- Carries the outer end of a pallet truck's load-wheel axle.
- Datum: the axle, 150 mm over the floor; x forward, z up.
- Axle: 40 mm, with a flanged head outside, held by four M8 screws on a 60 mm circle. It must line up with a seat in the leg, 80 mm further in.
- Load: the wheel carries 12 kN, of which about 6 kN comes here.
- Wheel: 300 mm across, directly inside the plate.
- Behind, the plate is welded to the leg's side, which ends at x −170, and to a 12 mm cross plate from there to x −158.
- In front, a cross plate lies against x 155 and is held by M8 screws at z −71 and z 31. It comes off when the mast is fitted.
- Keep at least 35 mm over the floor.
- 240 a year, one drawing for both sides.

With the front cross plate off, this plate is a cantilever from the leg. 6 kN x 158 mm on a section 20 x 180 gives about 9 MPa, so strength isn't what sets the thickness. The threads do: the front screws enter the plate's edge, and 20 mm leaves 6 mm of steel on each side of an M8. The axle's bearing pressure is then 6 kN / (40 x 20), or 7.5 MPa.

I cut it from S355 by laser, 418 x 180. It reaches back to x −263, which gives 93 mm of overlap for welding on the leg's side. Its lower edge is 40 mm over the floor.

Welding pulls the plate, so the axle's hole is drilled and reamed afterwards, in line with the seat in the leg. The four M8 threads go right through. Nothing is handed, so left and right are the same piece.

The part in build123d (millimetres):

```python
"""Wheel plate."""

import math
from build123d import *

AXLE_X, AXLE_Z = 2178, 150
LEG_END = 2333
GUARD_X, GUARD_Z, GUARD_T = 1915, (40, 220), 20
NOSE_BOLTS = ((-9, -71), (-9, 71), (90, -71), (90, 31))
AXLE_D = 40
AXLE_PCD = 60
EDGE_BREAK = 0.3
UP = (0, 0, 1)
FORE = (1, 0, 0)
AFT = (-1, 0, 0)
LEFT = (0, 1, 0)
ADD, CUT = Mode.ADD, Mode.SUBTRACT
PITCH = {3: 0.5, 4: 0.7, 5: 0.8, 6: 1, 8: 1.25, 10: 1.5, 12: 1.75, 16: 2, 20: 2.5}
POINT = 0.5 / math.tan(math.radians(59))  # height of a drill's point over its diameter


def facing(point, way=UP):
    """A place whose z points along way."""
    return Location(Plane(origin=point, x_dir=(0, way[0], 0) if way in (FORE, AFT) else FORE, z_dir=way))


def polar(radius, angle):
    return radius * math.cos(math.radians(angle)), radius * math.sin(math.radians(angle))


def pitch_circle(diameter, count, first=0):
    return [polar(diameter / 2, first + 360 * k / count) for k in range(count)]


def block(xs, ys, zs, mode=ADD):
    with Locations((sum(xs) / 2, sum(ys) / 2, sum(zs) / 2)):
        Box(abs(xs[1] - xs[0]), abs(ys[1] - ys[0]), abs(zs[1] - zs[0]), mode=mode)


def holes(d, depth, way, points, point=False):
    """Holes into a face that looks along way."""
    with Locations(*[facing(p, way) for p in points]):
        Cylinder(d / 2, depth, align=(Align.CENTER, Align.CENTER, Align.MAX), mode=CUT)
        if point:
            with Locations((0, 0, -depth)):
                Cone(0, d / 2, d * POINT, align=(Align.CENTER, Align.CENTER, Align.MAX), mode=CUT)


def tapped(size, depth, way, points, pitch=None):
    """Blind threads, drilled three pitches deeper."""
    pitch = pitch or PITCH[size]
    holes(round(size - pitch + 0.01, 1), depth + 3 * pitch, way, points, point=True)
    holes(size, depth, way, points)


def break_edges(sheet, size):
    """Chamfers the cut edges of a flat or folded sheet on both its faces, but for the tiny steps beside a bend. A size of 0 leaves them as cut."""
    beside, skin, cut = {}, list(sheet.faces().sort_by(SortBy.AREA)[-2:]), []
    for face in sheet.faces():
        for edge in face.edges():
            beside.setdefault(edge, []).append(face)
    for face in skin:
        for edge in face.edges():
            for other in [f for f in beside[edge] if f not in skin]:
                if face.normal_at(edge @ 0.5).dot(other.normal_at(edge @ 0.5)) > 0.999:
                    skin.append(other)
                elif edge.length > 25 * size:
                    cut.append(edge)
    if size:
        chamfer(cut, size)


edge = EDGE_BREAK

with BuildPart() as part:
    block((GUARD_X - AXLE_X, LEG_END - AXLE_X), (-GUARD_T / 2, GUARD_T / 2), [z - AXLE_Z for z in GUARD_Z])
    holes(AXLE_D, GUARD_T, LEFT, [(0, GUARD_T / 2, 0)])
    holes(8, GUARD_T, LEFT, [(x, GUARD_T / 2, z) for x, z in pitch_circle(AXLE_PCD, 4, 45)])
    tapped(8, 16, FORE, [(LEG_END - AXLE_X, 0, z) for _, z in NOSE_BOLTS[2:]])
    break_edges(part.part, edge)

result = part.part
```
